A plastic pump propeller in a pool cleaner runs directly on a motor shaft, and this insert is the link between them. The shaft is 3.175 mm thick. A flat, 2.8 mm across to the far side, covers its last 16 mm; a retaining clip sits in a groove that starts 14.05 mm from the flat's inner end. The propeller's boss, 11 mm across and 13 mm long, is of glass-filled polypropylene and is moulded round the insert, whose ends must stand free so that the mould can hold it. It passes on 0.07 N m, with peaks of 0.12 N m at each start, and about 3 N of thrust toward the motor. It runs at 3,600 rpm in chlorinated water. Make 60,000 a year.

On so thin a shaft, 0.12 N m acts about 0.7 mm from the axis, which puts some 175 N on half of the flat. Polypropylene would creep under that; brass does not, and it turns fast from bar. Chlorides can slowly draw the zinc out of it, so its life in pool water is to be tested.

The length is 14 mm, which fills the space from the flat's inner end to the clip. That end takes the thrust, the clip keeps the hub on. The bore is 3.2 mm with a flat at 2.85 mm, a slide fit. It is drilled, then broached.

Outside it is 6 mm thick, which leaves 1.4 mm of wall. Knurling carries the torque into the plastic, and a groove 1.5 mm wide and 5 mm across locks the boss lengthways; 0.9 mm of brass remains under it. Half a millimetre stands out of the boss at each end for the mould to grip, and one end has a 0.3 mm chamfer.

CAD program (FreeCAD, mm):

```python
"""Propeller hub. Knurled and grooved for the plastic; the shaft's flat drives it, the flat's end takes the thrust, and a clip keeps it on.

The knurl is not drawn: the outside is a plain cylinder here. It stops 1 mm short of each end, so that the mould shuts on smooth brass."""

import FreeCAD as App
import Part
from FreeCAD import Vector

BUSH_D = 6
BUSH_L = 14
BUSH_BORE = 3.2
BUSH_FLAT = 2.85
BUSH_CHAMFER = 0.3
BUSH_GROOVE = (6, 1.5, 5)


def hub_outside():
    r, (start, width, groove_d) = BUSH_D / 2, BUSH_GROOVE
    end = start + width
    lower = Part.makeCylinder(r, start)
    groove = Part.makeCylinder(groove_d / 2, width, Vector(0, 0, start))
    upper = Part.makeCylinder(r, BUSH_L - BUSH_CHAMFER - end, Vector(0, 0, end))
    tip = Part.makeCone(r, r - BUSH_CHAMFER, BUSH_CHAMFER, Vector(0, 0, BUSH_L - BUSH_CHAMFER))
    return lower.multiFuse([groove, upper, tip]).removeSplitter()


bore = Part.makeCylinder(BUSH_BORE / 2, BUSH_L)
flat = Part.makeBox(BUSH_BORE, BUSH_BORE, BUSH_L, Vector(BUSH_FLAT - BUSH_BORE / 2, -BUSH_BORE / 2, 0))
hub = hub_outside().cut(bore.cut(flat))

result = hub
Part.show(result)
```
